A small plastic waste bin hangs on a welded wire guard. Its back lies against the front of the mesh, and a metal strip with M5 threads lies behind; two M5 screws pull them together. Design the piece that sits round each screw between bin and strip.

The mesh has its wires at 50 mm pitch and is 6.7 mm thick over both layers of wire. The bin's back is 2 mm thick with 5.5 mm holes, and the strip is 6.35 mm thick. The screws must end up clamping the mesh, without pulling the bin's wall into the opening.

The full bin weighs about 3 kg. It gets wet daily. We use 24 of these pieces a year.

The length decides this part. At 6.6 mm it is 0.1 mm thinner than the mesh, so the screw first grips the wires and then comes up solid. A longer spacer would leave the bin loose; with none, the screw would keep drawing the 2 mm plastic inward.

It is a plain sleeve turned from 304 bar, since it gets wet daily. The 5.5 mm bore clears the M5 screw. The outside is 10 mm, which gives the bin's wall a ring to rest on around its 5.5 mm hole and passes freely through a 46.5 mm opening. An M5 x 16 screw goes through bin, spacer and the full thickness of the strip, 15 mm in all.

CAD program (CadQuery, mm):

```python
"""Mesh spacer."""

import cadquery as cq

MESH_WIRE = 3.5
MESH_LAYER = MESH_WIRE / 2 - 0.15  # the two layers of wire sink into each other at the welds
MESH_FACE = MESH_LAYER + MESH_WIRE / 2
CLEAR = {4: 4.5, 5: 5.5, 6: 6.6, 8: 9}

EDGE = 0.5  # lead-in
MESH_SPACER = (10, CLEAR[5], 2 * MESH_FACE - 0.1)  # just thinner than the mesh, which the screws then clamp


def sleeve(d, bore, length):
    return (
        cq.Workplane("XY")
        .circle(d / 2)
        .extrude(length)
        .faces("|Z")
        .edges()
        .chamfer(EDGE)
        .faces(">Z")
        .workplane(origin=(0, 0, length))
        .hole(bore)
    )


result = sleeve(*MESH_SPACER)
```
